Needed: 40,000 impellers a year, two for each server cooler, for an axial fan that pushes air through closely spaced fins. Datum: the impeller's lower plane, on its axis, z up towards the incoming air.

- Motor: a steel rotor shell, 38.0 mm outside, 14 mm high, closed end at z = 16.2. It turns anticlockwise, seen from the incoming air. The impeller fits over it, turns with it and must run true.
- Frame bore: 115.9 mm at its narrowest beside the impeller. Keep at least 0.8 mm clear all round.
- Fixed struts lie 1.5 mm below z = 0; the frame's mouth is at z = 21.3.
- Speed up to 3,300 rpm, day and night for five years.
- Duty: 138 m³/h in free air, 43 Pa at no flow.
- Air up to about 61 °C on the outlet side, when the other fan has stopped. Plastics to UL 94 V-0.
- Balance grade G6.3.

Swept blades in this number mean injection moulding, in PBT-GF30 V-0. The shape must therefore open along the axis. Each of the five blades spans less than 60° of its 72° share, so none overlaps the next and the mould needs no slides.

A ring joins the blade tips. It stiffens them and closes the leak past their ends. Its outside grows from 113.0 to 113.6 mm with the 1° draft, which leaves about 1.2 mm to the bore at the tightest place.

The hub is 42 mm across. Inside, a seat 6 mm long has no draft and measures 37.9 mm, so it grips the 38 mm shell and centres the impeller. The stretch is 0.1 / 38 = 0.26 %, which the glass-filled wall can bear. Below the seat the bore opens out and leaves room for adhesive.

The blades are 2.2 mm thick at mid-chord and 1.2 mm at the edges, measured along the axis. A shallow groove on the hub's face marks the label's seat.

The model, in FreeCAD:

```python
"""Impeller."""

import FreeCAD as App
import Part
from FreeCAD import Vector
from math import cos, radians, sin, tan

IMPELLER_H = 18
IMPELLER_DRAFT = 1
HUB_R, HUB_WALL, LABEL_R, LABEL_GROOVE = 21, 1.8, 18.2, 0.8
TIP_R, TIP_WALL = 55.2, 1.3
BLADES, BLADE_T, BLADE_EDGE, BLADE_CAMBER = 5, 2.2, 1.2, 0.8
BLADE_SECTIONS = [  # leading and trailing edge, as radius and angle
    ((19, 27), (19, -29)), ((23, 37), (26, -12.5)), ((28, 49), (33.5, 5)), ((34, 61.5), (42, 23)),
    ((42, 77), (51, 43.5)), ((50, 93.5), (59.5, 63.5)), ((60, 116), (69, 87))]
BLADE_NOSE_Z, BLADE_TAIL_Z = IMPELLER_H - 0.9, 1
ROTOR_D = 38
HUB_PRESS, HUB_SEAT = 0.1, 6  # a seat without draft is pressed on the rotor's shell and centres the impeller

ORIGIN, AXIS = Vector(0, 0, 0), Vector(0, 0, 1)


def polar(r, angle):
    return r * cos(radians(angle)), r * sin(radians(angle))


def lean(height, draft):
    """What the draft takes off a face of this height."""
    return height * tan(radians(draft))


def turned(profile):
    """A closed profile of radii and heights, revolved about the axis."""
    points = [Vector(r, 0, z) for r, z in profile]
    return Part.Face(Part.makePolygon(points + points[:1])).revolve(ORIGIN, AXIS, 360)


def blade_loft(underside=False):
    """One blade, or the room under its middle surface that the lower half of the mould fills."""
    wires = []
    for leading, trailing in BLADE_SECTIONS:
        nose, tail = Vector(*polar(*leading)), Vector(*polar(*trailing))
        along = tail - nose
        chord = along.Length
        middle = (BLADE_NOSE_Z + BLADE_TAIL_Z) / 2 + BLADE_CAMBER

        def at(x, z):
            return nose + along * (x / chord) + Vector(0, 0, z)

        if underside:
            start, end = at(-0.3, BLADE_NOSE_Z), at(chord + 0.3, BLADE_TAIL_Z)
            below_tail, below_nose = at(chord + 0.5, -1), at(-1, -1)
            section = [
                Part.Arc(start, at(chord / 2, middle), end),
                Part.LineSegment(end, below_tail),
                Part.LineSegment(below_tail, below_nose),
                Part.LineSegment(below_nose, start),
            ]
        else:
            nose_top, nose_bottom = at(0, BLADE_NOSE_Z + BLADE_EDGE / 2), at(0, BLADE_NOSE_Z - BLADE_EDGE / 2)
            tail_top, tail_bottom = at(chord, BLADE_TAIL_Z + BLADE_EDGE / 2), at(chord, BLADE_TAIL_Z - BLADE_EDGE / 2)
            section = [
                Part.Arc(nose_top, at(chord / 2, middle + BLADE_T / 2), tail_top),
                Part.LineSegment(tail_top, tail_bottom),
                Part.Arc(tail_bottom, at(chord / 2, middle - BLADE_T / 2), nose_bottom),
                Part.LineSegment(nose_bottom, nose_top),
            ]
        wires.append(Part.Wire([curve.toShape() for curve in section]))
    return Part.makeLoft(wires, True, False, False, 8)


def between_hub_and_ring(solid, inner, outer, spread):
    """The part of a solid between two radii, five times round."""
    room = turned([(inner - spread, -1), (outer + spread, -1), (outer, IMPELLER_H), (inner, IMPELLER_H)])
    # half a turn keeps the seam away from the blade
    trimmed = room.rotated(ORIGIN, AXIS, 180).common(solid)
    return [trimmed.rotated(ORIGIN, AXIS, i * 360 / BLADES) for i in range(BLADES)]


h, taper = IMPELLER_H, lean(IMPELLER_H, IMPELLER_DRAFT)
seat, floor = (ROTOR_D - HUB_PRESS) / 2, h - HUB_WALL

hub = turned([(ROTOR_D / 2 + taper, 0), (HUB_R + taper, 0), (HUB_R, h), (0, h), (0, floor), (seat, floor),
              (seat, floor - HUB_SEAT), (ROTOR_D / 2 + HUB_PRESS, floor - HUB_SEAT - 1)])
hub = hub.makeFillet(0.6, [e for e in hub.Edges if e.BoundBox.ZMin > h - 0.01])
# edge of the label's seat
groove_base = Vector(0, 0, h - LABEL_GROOVE / 2)
groove = Part.makeCylinder(LABEL_R + LABEL_GROOVE / 2, LABEL_GROOVE / 2, groove_base).cut(
    Part.makeCylinder(LABEL_R - LABEL_GROOVE / 2, LABEL_GROOVE / 2, groove_base))
hub = hub.cut(groove)

ring = turned([(TIP_R - taper, 0), (TIP_R + TIP_WALL + taper, 0), (TIP_R + TIP_WALL, h), (TIP_R, h)])

impeller = hub.fuse(ring)
# under the blades hub and ring are drafted the other way
impeller = impeller.cut(between_hub_and_ring(blade_loft(underside=True), HUB_R - 0.05, TIP_R + 0.05, taper))
impeller = impeller.fuse(between_hub_and_ring(blade_loft(), HUB_R - HUB_WALL / 2, TIP_R + TIP_WALL * 0.7, 0))

result = impeller
Part.show(result)
```
